- Spreads a table leg's load on a concrete floor and follows its slope, up to 5°.
- Datum: the floor.
- The leg's spindle ends in a half ball of 12.95 mm radius, centred about 25.9 mm up. It turns in the disc during levelling, greased.
- Above the ball is a hexagon, 27 mm across flats, its underside at 26 mm and chamfered to 28 mm diameter.
- Below the ball a 10 mm pin reaches down to 10 mm. There an 18 x 1.6 mm washer and a screw head, 10 mm across and 6 mm high, keep the disc on when the table is lifted.
- Load: 12 kN.
- Floors are washed down.
- Make 1,600 a year.

At 120 mm across, the disc presses on the concrete with 12,000 / 10,040 = 1.2 MPa, leaving out its recess and rounded edge. Everything on it is round, so it is turned from free-cutting bar and zinc plated against the wash water.

The middle rises in a cone to 24 mm, to hold a socket of 13 mm radius. That is 0.05 mm more than the ball, so the ball sits deep and turns freely. The top face stays 2 mm under the hexagon, which allows 8° of tilt before they touch.

A 15 mm hole gives the pin 2.5 mm all round, enough to stay clear at full tilt. The washer is wider than this hole, so the disc can't drop off. A recess 26 mm wide and 12 mm deep takes washer and screw, with the screw head 2.4 mm off the floor. The rim is 11 mm thick with 2 mm rounded edges.

CAD program (CadQuery, mm):

```python
"""Foot disc."""

import cadquery as cq

HEX_GAP = 2  # the disc tilts 8 degrees, until its cone meets the hexagon
DISC_D, DISC_T, DISC_R = 120, 11, 2
CONE_D, CONE_TOP_D, DISC_H = 76, 40, 24
SOCKET_R = 13  # greased seat of the spindle's half ball
PIN_HOLE = 15
RECESS_D, RECESS_H = 26, 12
SOCKET_Z = DISC_H + HEX_GAP

disc = (
    cq.Workplane("XZ")
    .polyline([
        (0, 0), (DISC_D / 2, 0), (DISC_D / 2, DISC_T), (CONE_D / 2, DISC_T),
        (CONE_TOP_D / 2, DISC_H), (0, DISC_H),
    ])
    .close()
    .revolve(360, (0, 0), (0, 1))
    .edges(cq.selectors.RadiusNthSelector(-1))
    .fillet(DISC_R)
)
socket = cq.Workplane("XY", origin=(0, 0, SOCKET_Z)).sphere(SOCKET_R)
pin_hole = cq.Workplane("XY").circle(PIN_HOLE / 2).extrude(DISC_H)
recess = cq.Workplane("XY").circle(RECESS_D / 2).extrude(RECESS_H)

result = disc.cut(socket).cut(pin_hole).cut(recess)
```
